This floor closes the bottom of a mobile robot's tower and joins the tower to the chassis. The datum is the tower's rear face, its centreline and the floor's underside. Below stand a bulkhead 8 to 12 mm ahead and two ribs 70 mm off centre. The tower's frame is held by M5 screws from above, 19 mm ahead at 100 and 130 mm off centre, and 168 mm ahead at 65 and 150 mm; a hard push by hand pulls each with about 220 N. The front cover is 394 mm wide, 295 mm deep and has 65 mm corners, but is cut away at the sides as far as 181 mm ahead, where the frame starts 22.5 mm up. Fourteen cables with plugs pass down around 75 mm ahead. A sensor's nut, 15 mm across, sits on the centreline 9 mm up at the rear. Yearly need: 150.

The screws come from above and the underside is closed in by the chassis, so the floor must hold its own threads. I use 3 mm S235, laser cut with eight 6.4 mm holes for self-clinching M5 nuts, and weld it onto the bulkhead and ribs.

Where the front cover is cut away, the floor's sides are bent up into sills 22 mm high and 394 mm apart outside. They close the gap below the frame and stiffen the long free edges. Inside bend radius is 3 mm, equal to the sheet.

Elsewhere the plate is 382 mm wide and its front corners have 62 mm radii, so it stays inside the cover. An opening of 120 x 80 mm, centred 75 mm ahead, passes the cables and leaves room for their plugs. A notch 28 mm wide at the middle of the rear edge clears the sensor's nut and cable.

The model, in CadQuery:

```python
"""Tower floor.

y = 0 is the tower's rear face, and ahead is -y. z = 0 is the ground: the floor's underside is at z = 143.
"""

import cadquery as cq

SIDES = (1, -1)  # left, right
CLINCH = {4: (5.4, 7.9, 2), 5: (6.4, 8.7, 2), 6: (8.7, 11, 4)}  # self-clinching nuts: hole, body, height
HALF, NOSE_Y, NOSE_R = 197, -295, 65
SHELL_Z, SILL_TOP, SEAM_Y = 143, 165, -14
SIDE_Y = -181
FLOOR_T = 3
FLOOR_HALF = 191
WAY_Y, WAY = -75, (120, 80)  # opening for the cables: its middle in y, and its size in x and y
PARTITION_Y = -152
REAR_BOLTS = [(s * x, -19) for s in SIDES for x in (100, 130)]
FRONT_BOLTS = [(s * x, PARTITION_Y - 16) for s in SIDES for x in (65, 150)]


def trough(half, bottom, top, start, end, r):
    """A block from y = start to y = end, its two lower edges along y rounded to r."""
    return (
        cq.Workplane("XY", origin=(0, start, bottom))
        .box(2 * half, end - start, top - bottom, centered=(True, False, False))
        .edges("|Y and <Z")
        .fillet(r)
    )


front, rear = NOSE_Y + 3, -4
plate = (
    cq.Workplane("XY", origin=(0, (front + rear) / 2, SHELL_Z))
    .rect(2 * FLOOR_HALF, rear - front)
    .extrude(FLOOR_T)
    .edges("|Z and >Y").fillet(3)
    .edges("|Z and <Y").fillet(NOSE_R - 3)
)
notch = (
    cq.Workplane("XY", origin=(0, -11, SHELL_Z))
    .rect(28, 14)
    .extrude(FLOOR_T)
    .edges("|Z and <Y").fillet(4)
)

# sills
sill_ends = (SIDE_Y + 0.5, SEAM_Y - 2)
sills = trough(HALF, SHELL_Z, SILL_TOP, *sill_ends, 2 * FLOOR_T).cut(
    trough(HALF - FLOOR_T, SHELL_Z + FLOOR_T, SILL_TOP, *sill_ends, FLOOR_T)
)

way = (
    cq.Workplane("XY", origin=(0, WAY_Y, SHELL_Z))
    .rect(*WAY)
    .extrude(FLOOR_T)
    .edges("|Z").fillet(15)
)
nut_holes = (
    cq.Workplane("XY", origin=(0, 0, SHELL_Z))
    .pushPoints(REAR_BOLTS + FRONT_BOLTS)
    .circle(CLINCH[5][0] / 2)
    .extrude(FLOOR_T)
)

result = plate.cut(notch).union(sills).cut(way).cut(nut_holes)
```
